Task: the pin on which a drum pedal's footboard turns. It must stay fixed in the board, turn in the heel block's bushes, and come out with a screwdriver when the bushes are changed.

Distances run from the outer face of the board's left ear. That ear is 15.9 mm thick, with an M6 thread for the first 12 mm and a 5 mm hole beyond. The two bushes, bored 5.04 mm, lie at 16.2 to 21.2 mm and 51.8 to 56.8 mm. The right ear starts at 57.1 mm; its 5 mm hole is blind, with full diameter to 69 mm and then a drill point 1.5 mm deep. Nothing may stand out of the left ear.

The foot puts up to 300 N on the hinge, in millions of small swings, in damp air. One per pedal, 20,000 a year.

The blind hole suggests a long headless screw: its thread holds in the left ear and its point tightens against the floor of the right one. Tightened like that, it can't shift sideways and turns with the board.

The thread is M6 and 9 mm long. The rest is 4.95 mm across, a running fit in the bushes and an easy one in the ears. Full diameter ends 68 mm from the slotted end. The point's bevel matches the drill point, and when it seats, the slotted end lies 1 mm inside the ear.

With the load centred each side carries 150 N. From ear to bush middle is 2.8 mm, so the pin bends under 420 N mm, about 35 MPa. Plain C10C steel is enough, cold headed, thread rolled and nickel plated.

The slot is 1 mm wide and 1.6 mm deep. Thread locker secures it.

The part in FreeCAD (millimetres):

```python
"""Hinge pin. A headless screw: its thread sits in one ear, and its point is tightened against the floor of the other.

Z runs from the slotted end, 1 mm inside the left ear's outer face, toward the point.
"""

import FreeCAD as App
import Part
from FreeCAD import Vector

HINGE_D, HINGE_PLAY, HINGE_PIN_L, HINGE_HEAD, HINGE_HEAD_L, HINGE_SLOT = 5, 0.05, 68, 6, 9, (1, 1.6)  # the pin screws into the left ear

r = (HINGE_D - HINGE_PLAY) / 2
profile = Part.makePolygon([
    Vector(0, 0, 0),
    Vector(HINGE_HEAD / 2 - 0.5, 0, 0),
    Vector(HINGE_HEAD / 2, 0, 0.5),
    Vector(HINGE_HEAD / 2, 0, HINGE_HEAD_L - 0.5),
    Vector(r, 0, HINGE_HEAD_L),
    Vector(r, 0, HINGE_PIN_L),
    Vector(r - 1, 0, HINGE_PIN_L + 0.6),
    Vector(0, 0, HINGE_PIN_L + 0.6),
    Vector(0, 0, 0),
])
pin = Part.Face(profile).revolve(Vector(0, 0, 0), Vector(0, 0, 1), 360)
slot = Part.makeBox(2 * HINGE_HEAD, *HINGE_SLOT, Vector(-HINGE_HEAD, -HINGE_SLOT[0] / 2, 0))

result = pin.cut(slot)
Part.show(result)
```
